- Function: one of three planet gears in the output stage of a robot joint's gearbox.
- Sun: 18 teeth. Fixed ring: 72 internal teeth. Both module 0.9, 20° pressure angle, on the joint's axis.
- Carrier: 6 mm hardened dowel pins, m6 (6.004 to 6.012 mm), 20.25 mm from that axis.
- Bearing: a needle cage for a 6 mm shaft and a 9 mm housing, 8 mm long, without rings of its own.
- Axial room: 8.0 mm between the carrier and the part behind.
- Load: 72.6 Nm peak at the carrier, shared by three planets, in both directions.
- Speed: the carrier turns at up to 110 rpm. Grease for life, closed housing.
- Yearly need: 1,350.

Each planet passes 72.6 / (3 x 0.02025) = 1.2 kN to its pin, so each of its two meshes carries 0.6 kN. The teeth bend both ways, once against the sun and once against the ring.

Between an 18-tooth sun and a 72-tooth ring there is room for (72 - 18) / 2 = 27 teeth. I make the gear 7.4 mm wide, which leaves 0.3 mm at each side. A simple beam sum on the tooth gives 598 / (7.4 x 0.9 x 0.35) = 257 MPa at peak, if the three planets share evenly.

The needles run straight in the 9.02 mm bore, so the bore is a bearing race as well. That decides the steel: 16MnCr5, hobbed and then case-hardened, has a hard skin for needles and flanks over a tough core. The bore is ground after hardening, which warps it. At 9.01 mm it would be too tight: between it and the m6 pins, 1.5 mm needles would have anything from 0.006 mm of play to 0.002 mm too little room. So I have it ground to 9.017 to 9.026 mm, which leaves 0.005 to 0.022 mm of play. From bore to tooth root 6.5 mm of metal remains. A small chamfer at each end of the bore leads the cage in.

CAD program (FreeCAD, mm):

```python
"""Large slow planet, drawn about its own pin's axis, not the joint's. Its face toward the output carrier lies on z = 0."""

import math
import FreeCAD as App
import Part
from FreeCAD import Vector

MODULE = 0.9
SLOW_W = 7.4  # the width of the slow planets
PIN_D = 6
SLOW_TEETH = (18, 27)
PRESSURE_ANGLE = 20
BACKLASH = 0.06
BORE_EDGE = 0.3
NEEDLE_ROLLER_D = 1.5


def polar(r, angle, z=0):
    return Vector(r * math.cos(math.radians(angle)), r * math.sin(math.radians(angle)), z)


def tooth_flank(module, teeth, low, high, thicker):
    """Radius and half angle at the foot, middle and top of an involute flank."""
    pitch, angle = module * teeth / 2, math.radians(PRESSURE_ANGLE)
    base = pitch * math.cos(angle)
    half = (math.pi * module / 2 + thicker) / (2 * pitch) + math.tan(angle) - angle
    foot, top = max(pitch - low * module, base), pitch + high * module
    spots = []
    for r in (foot, (foot + top) / 2, top):
        a = math.acos(min(1, base / r))
        spots.append((r, math.degrees(half - math.tan(a) + a)))
    return spots


def gear(module, teeth, z=0, low=1.25, high=1.0, thicker=-BACKLASH / 2):
    """A toothed outline with a tooth on +x; low and high are in modules."""
    flank_spots = tooth_flank(module, teeth, low, high, thicker)
    root, step, edges = module * (teeth / 2 - low), 360 / teeth, []
    foot, foot_half = flank_spots[0]
    for a in (k * step for k in range(teeth)):
        rising = [polar(r, a - half, z) for r, half in flank_spots]
        falling = [polar(r, a + half, z) for r, half in reversed(flank_spots)]
        root_start, root_end = polar(root, a - foot_half, z), polar(root, a + foot_half, z)
        if foot > root + 1e-6:
            edges.append(Part.LineSegment(root_start, rising[0]).toShape())
        edges.append(Part.Arc(*rising).toShape())
        edges.append(Part.LineSegment(rising[-1], falling[0]).toShape())
        edges.append(Part.Arc(*falling).toShape())
        if foot > root + 1e-6:
            edges.append(Part.LineSegment(falling[-1], root_end).toShape())
        edges.append(Part.LineSegment(root_end, polar(root, a + step - foot_half, z)).toShape())
    return Part.Face(Part.Wire(edges))


def spur(module, teeth, bore, length):
    """A gear with a lead-in at each end of its bore."""
    r, e = bore / 2, BORE_EDGE
    part = gear(module, teeth, -length).extrude(Vector(0, 0, length))
    part = part.cut(Part.makeCylinder(r, length, Vector(0, 0, -length)))
    part = part.cut(Part.makeCone(r + e, r, e, Vector(0, 0, -length)))
    return part.cut(Part.makeCone(r, r + e, e, Vector(0, 0, -e)))


def needles_d():
    return PIN_D + 2 * NEEDLE_ROLLER_D


def planet_bore():
    """The needles' outer race, ground 0.017 to 0.026 over their nominal circle: they need play on an m6 pin."""
    return needles_d() + 0.02


result = spur(MODULE, SLOW_TEETH[1], planet_bore(), SLOW_W)
Part.show(result)
```
